Behind each perforated 137 × 212 mm face that holds a test panel by suction sits this part, which spreads a vacuum of 0.8 bar to 60 holes lying within x −38 to 46 and y ±74 mm of the face's centre. The face is screwed to it with ten M4 at (±58.5, 0), (±58.5, ±69) and (±33, ±90), over a 2.5 mm rubber seal that should be squeezed by a fifth; the part itself is held down by M4 screws at (−50, ±77.5) and (56, ±77.5), put in before the face. It also takes an M5 hose fitting at (−20, 56) from behind, an 8 mm sensor barrel at (−60, 21) that must be locked in place, and edge locators, each on one M3 screw 5 mm below the face, at x ±38 on the short ends and y ±52 on the long sides. We need 320 a year.

A shallow chamber under the whole hole field feeds all 60 holes from one fitting. It is 92 × 156 mm and 2 mm deep, so the 2.5 mm seal round its edge is squeezed by a fifth.

The plate is milled from 10 mm 6061 and anodised. Ten millimetres puts the M3 edge threads at mid-thickness, 5 mm below the face, and leaves 8 mm of thread for the M5 fitting under the chamber.

The four hold-down screws sit in pockets 5 mm deep from the front, so their 4 mm heads stay under the face. They lie outside the chamber, with at least 3.6 mm of wall between, so they don't leak.

An M3 thread from the long side meets the sensor's hole, and a set screw there locks the barrel. All eight locator threads are cut in every plate, so one part serves every position.

CAD program (build123d, mm):

```python
"""Back plate."""

import math
from build123d import *

def grid(xs, ys):
    return [(x, y) for x in xs for y in ys]


def pair(half, middle=0):
    return middle - half, middle + half


ORIGIN = (0, 0)
SIDES = (1, -1)
PITCH = {3: 0.5, 4: 0.7, 5: 0.8, 6: 1, 8: 1.25}
CLEAR = {3: 3.4, 4: 4.5, 5: 5.5, 6: 6.6, 8: 9}
SINK = {3: 6.2, 4: 7.8, 5: 9.5, 6: 11, 8: 14}
NEST, NEST_CORNER, NEST_THICK = (137, 212), 10, 10
FACE_SCREWS = grid(pair(58.5), (-69, 0, 69)) + grid(pair(33), pair(90))
SENSOR_HOLE = (-60, 21)
NEST_SENSOR = 8
BACK_SCREWS, VACUUM_PORT = grid((-50, 56), pair(77.5)), (-20, 56)
CHAMBER = (-42, 50, -78, 78)
CHAMBER_DEPTH = 2
END_LOCATORS, SIDE_LOCATORS = pair(38), pair(52)
AXES = {"x": Vector(1, 0, 0), "y": Vector(0, 1, 0), "z": Vector(0, 0, 1)}


def level(axis, at):
    return {"x": Plane.YZ.offset(at), "y": Plane.XZ.offset(-at), "z": Plane.XY.offset(at)}[axis]


def rect(x0, x1, y0, y1, radius=0):
    return outline([(x0, y0), (x1, y0), (x1, y1), (x0, y1)], radius)


def centred(width, height, radius=0, at=ORIGIN):
    return rect(*pair(width / 2, at[0]), *pair(height / 2, at[1]), radius)


def outline(points, radius=0):
    """A polygon with rounded corners; a third number on a point is that corner's own radius."""
    if sum(a[0] * b[1] - b[0] * a[1] for a, b in zip(points, points[1:] + points[:1])) < 0:
        points = points[::-1]
    with BuildSketch() as sketch:
        Polygon(*[p[:2] for p in points], align=None)
        for x, y, *own in points:
            if r := own[0] if own else radius:
                fillet(sketch.vertices().sort_by_distance((x, y, 0))[0], r)
    return sketch.sketch


def discs(diameter, points=(ORIGIN,)):
    with BuildSketch() as sketch:
        with Locations(*points):
            Circle(diameter / 2)
    return sketch.sketch


def pad(sketch, axis, start, end, mode=Mode.ADD, taper=0):
    extrude(level(axis, start) * sketch, amount=abs(end - start), dir=AXES[axis] * math.copysign(1, end - start), taper=taper, mode=mode)


def pocket(sketch, axis, start, end):
    pad(sketch, axis, start, end, Mode.SUBTRACT)


def holes(diameter, points, axis, start, end):
    pocket(discs(diameter, points), axis, start, end)


def tapped(size, points, axis, face, reach):
    """Blind threads for screws that enter by reach (its sign is the way in), drilled four pitches deeper."""
    holes(size, points, axis, face, face + reach + math.copysign(4 * PITCH[size], reach))


def sunk(size, points, axis, face, seat, end):
    """Counterbored holes for cap screws whose heads bear at seat."""
    holes(SINK[size], points, axis, face, seat)
    holes(CLEAR[size], points, axis, seat, end)


with BuildPart() as plate:
    pad(centred(*NEST, NEST_CORNER), "z", 0, NEST_THICK)
    pocket(rect(*CHAMBER, 7), "z", NEST_THICK, NEST_THICK - CHAMBER_DEPTH)
    holes(4, FACE_SCREWS, "z", 0, NEST_THICK)
    holes(5, [VACUUM_PORT], "z", 0, NEST_THICK)
    holes(NEST_SENSOR + 0.1, [SENSOR_HOLE], "z", 0, NEST_THICK)
    holes(3, [(SENSOR_HOLE[1], NEST_THICK / 2)], "x", -NEST[0] / 2, SENSOR_HOLE[0])
    sunk(4, BACK_SCREWS, "z", NEST_THICK, 5, 0)
    for side in SIDES:
        tapped(3, grid(END_LOCATORS, [NEST_THICK / 2]), "y", side * NEST[1] / 2, -side * 6)
        tapped(3, grid(SIDE_LOCATORS, [NEST_THICK / 2]), "x", side * NEST[0] / 2, -side * 6)

result = plate.part
```
